In a walking robot's leg, a motor at the top of the thigh bends the knee through a parallelogram. This rod joins the motor's crank to the lever on the shank.

- Joins two parallel pins 290 mm apart. Each turns in a bought bush, 14 mm outside and 12 mm long, pressed into the rod.
- Each end works in a fork slot 12.4 mm wide. The crank's fork is closed 13 mm from the pin centre.
- At full bend the line through the pins passes 23.7 mm in front of the knee axis, 57 mm above the lower pin. Inside its fork, the shank's metal reaches 20.1 mm from that axis toward the rod.
- Carries 9.3 kN, pulling when the leg bears weight and pushing when the knee is driven to bend.
- The same piece serves both legs, turned end for end.
- 100 a year.

The folded knee decides the shape. Only 23.7 − 20.1 = 3.6 mm is free behind the pin line, so a bar 19 mm wide and centred on that line would hit the shank. I shift the shank of the rod forward: it reaches 1 mm behind the line and 18 mm in front, which leaves 2.6 mm at full bend with no load on the rod. Both ends are alike, so the rod can be turned over.

The offset makes the pull bend the rod. With a 7 × 6 mm groove along the front, the section is 186 mm² and its centre lies 7 mm off the line. At 9.3 kN that gives 50 MPa direct plus 115 MPa bending, 165 MPa in all. In push the bar bows further forward, to 9.8 mm off the line at mid-length, which gives 50 + 161 = 211 MPa. Both are well inside 7075-T6. Buckling across the 12 mm thickness starts near 21 kN.

The pull also draws the bar back toward the pin line. With 4560 mm⁴ and 71.7 GPa it gives about 1.1 mm at 57 mm from the lower pin, of the 2.6 mm free there. That is why the bar sits so far forward: 2 mm further back it would give about 0.8 mm with only 0.6 mm free, and rub on the shank when the leg bears full load at full bend.

The eyes are 24 mm across, leaving 5 mm round each bush and 1 mm to the fork's bridge. The rod is 12 mm thick, so it has 0.2 mm of play on each side. It is milled from plate, outline and bores together.

The model, in CadQuery:

```python
"""Knee rod. Cranked forward, so that it passes the knee's hub in a deep squat."""

import math
import cadquery as cq


def polar(radius, angle, centre=(0, 0)):
    return centre[0] + radius * math.cos(math.radians(angle)), centre[1] + radius * math.sin(math.radians(angle))


THIGH = 290
LEAD_IN = 0.5
KNEE_ROD = (-7.5, 4.5)
ROD_BUSH = 14
ROD_EYE = 12


def belt(workplane, circles):
    """The outline of a taut belt round circles (u, v, radius), listed anticlockwise; it passes a negative radius on the inside."""
    spans = []
    for (u0, v0, r0), (u1, v1, r1) in zip(circles, circles[1:] + circles[:1]):
        angle = math.degrees(math.atan2(v1 - v0, u1 - u0) - math.acos((r0 - r1) / math.hypot(u1 - u0, v1 - v0)))
        spans.append((angle, polar(r0, angle, (u0, v0)), polar(r1, angle, (u1, v1))))
    outline = workplane.moveTo(*spans[-1][2])
    for k, (u, v, r) in enumerate(circles):
        a0, (a1, end, onward) = spans[k - 1][0], spans[k]
        wrap = (a1 - a0) % 360 if r > 0 else -((a0 - a1) % 360)
        outline = outline.threePointArc(polar(r, a0 + wrap / 2, (u, v)), end).lineTo(*onward)
    return outline.close()


width = KNEE_ROD[1] - KNEE_ROD[0]
middle = sum(KNEE_ROD) / 2

rod = belt(
    cq.Workplane("YZ", origin=(KNEE_ROD[0], 0, 0)),
    [(0, 0, ROD_EYE), (-10, -26, 8), (-10, 26 - THIGH, 8), (0, -THIGH, ROD_EYE), (13, 21 - THIGH, -12), (13, -21, -12)],
).extrude(width)

pocket = (
    cq.Workplane("XZ", origin=(middle, -12, -THIGH / 2))
    .slot2D(THIGH - 72, 7, 90)
    .extrude(6)
)

# Seats with a lead-in at their mouths
result = (
    rod.cut(pocket)
    .copyWorkplane(cq.Workplane("ZY", origin=(KNEE_ROD[0], 0, 0)))
    .pushPoints([(0, 0), (-THIGH, 0)])
    .cskHole(ROD_BUSH, ROD_BUSH + 2 * LEAD_IN, 90)
)
```
